This arm carries the foot of a cylinder that pushes a table sideways. Six a year.

The datum is the axis of the front cross shaft, at the outer face of a frame plate. That plate is 50 mm thick, 130 mm high, centred on the axis, and runs back from 70 mm behind it. The arm joins its outer face. On its inner face a box tie, from 120 to 270 mm behind the axis and 100 mm high, joins it to a second such plate, so that both take the arm's moment. The cylinder's pin is 175 mm ahead of the axis and 215 mm below it. Two lugs hold the pin; they stand on the arm's inner face and cover 81 mm lengthwise by 80 mm in height.

The cylinder pushes squarely sideways with up to 64.5 kN. A moving beam, from 95 to 215 mm ahead of the axis, comes down to 50 mm below it. The shaft, 80 mm in diameter, runs on outward past the frame plate, and the arm must clear it. Otherwise there are 150 mm free outward.

The push comes at right angles to the arm's side, so thickness does the work. The narrowest place, just ahead of the frame plate, is 96 mm deep and 281 mm from the pin. At 80 mm thick it sees 64.5 kN × 281 mm / 102,800 mm³ = 176 MPa. At 60 mm it would be 313 MPa, close to the yield of such thick S355.

The arm laps the frame plate for 250 mm, so the sideways moment goes in as a long couple in the welds. From there it slopes forward and down, under the shaft and well under the moving beam. Its front end leaves a margin round both lugs for their welds.

A solid plate, flame cut to one profile, needs no bending and no box of small pieces. The inner corner has a 10 mm radius against cracking. It is welded on and painted.

The model, in CadQuery:

```python
"""Shift arm."""

import cadquery as cq

SHAFT_EYE_R = 65
SPINE_EYE_REACH = 70
SHIFT_ARM_LAP = 250
SHIFT_ARM_T = 80
SHIFT_Y = -175
SHIFT_Z = -215

toe, heel, low, lap = SHIFT_Y - 50, SHIFT_Y + 65, SHIFT_Z - 50, (SPINE_EYE_REACH, SPINE_EYE_REACH + SHIFT_ARM_LAP)

result = (
    cq.Workplane("XY")
    .polyline([
        (toe, low),
        (heel, low),
        (lap[1], -SHAFT_EYE_R),
        (lap[1], 30),
        (lap[0], 30),
        (lap[0], -SHAFT_EYE_R - 10),
        (toe, SHIFT_Z + 55),
    ])
    .close()
    .extrude(SHIFT_ARM_T)
    .edges("|Z").edges("<X").fillet(15)
    .edges("|Z")
    .edges(cq.selectors.NearestToPointSelector((lap[0], -SHAFT_EYE_R - 10, SHIFT_ARM_T / 2)))
    .fillet(10)
)
```
